We need a guard for the top end of an ice shaver's spindle, which turns at about 220 rpm and climbs out of the machine's top cover when the press is raised.

Take the floor of the cover's round well as datum. The well is 88 mm across and 11 mm deep. Three ledges, 120° apart and 24° long, reach in to 40.5 mm radius with their undersides 3.3 mm above the floor. The first 4° of each is a solid stop. Just past the open end, a pip stands in to 42.9 mm radius.

The spindle carries a 31 mm cap that rises to 184 mm, with a 10.5 mm screw head to 187 mm. Stay below 226 mm. Staff remove the guard by hand to grease the spindle, with wet fingers, and will knock it now and then. Quantity: 3,000 a year.

A guard that stands highest on the machine gets knocked, so it is moulded in polycarbonate, with walls of about 2.5 mm.

It is a closed, stepped cone 216 mm tall. The foot is 80 mm across, which passes inside the ledges. The sides lean in by 4° to 5°, so the long core pulls out freely. At the height of the raised cap the inside is still about 41 mm across, 5 mm clear of the cap all round. The domed top leaves about 26 mm above the screw head.

Three lugs, 3 mm thick and 18° long, stand out from the foot to 43.2 mm radius. They drop between the ledges and turn under them with 0.3 mm of height to spare. Each must squeeze 0.3 mm past its pip, which keeps the cover from working loose. The lugs lie at the open end, so the mould needs no slides.

CAD program (CadQuery, mm):

```python
"""Spindle cover."""

import cadquery as cq

WELL_R = 44
WELL_Z = 674
LUG_T = 3
CONE_R, CONE_STEP, CONE_TIP, CONE_WALL, HEIGHT = 40, (774, 31.5, 29), 22.5, 2.5, 890


def profile(points):
    """A sketch with corners (u, v) or (u, v, radius)."""
    corners = [p[:2] for p in points]
    sketch = cq.Sketch().polygon(corners + corners[:1])
    for u, v, radius in (p for p in points if len(p) > 2):
        sketch = sketch.vertices(cq.selectors.NearestToPointSelector((u, v, 0))).fillet(radius).reset()
    return sketch


def turned(points, span=360):
    """The solid of revolution about z of corners (r, z) or (r, z, radius)."""
    return cq.Workplane("XZ").placeSketch(profile(points)).revolve(span, (0, 0, 0), (0, 1, 0))


def sectors(inner, outer, z0, z1, start, span):
    """Three ring sectors of the bayonet."""
    sector = turned([(inner, z0), (outer, z0), (outer, z1), (inner, z1)], span)
    return [sector.rotate((0, 0, 0), (0, 0, 1), start + a) for a in (0, 120, 240)]


(step, below, above), w, top = CONE_STEP, CONE_WALL, HEIGHT - WELL_Z
step -= WELL_Z
cone = turned([(CONE_R, 0), (below, step, 1), (above, step + 1), (CONE_TIP - 1.3, top, CONE_TIP - 2), (0, top), (0, top - w),
               (CONE_TIP - 1.3 - w, top - w, CONE_TIP - 2 - w), (above - w + 0.1, step - 0.5), (below - w + 0.2, step - 2.2), (CONE_R - w, 0)])
for lug in sectors(CONE_R - 1, WELL_R - 0.8, 0, LUG_T, -9.8, 18):
    cone = cone.union(lug)

result = cone
```
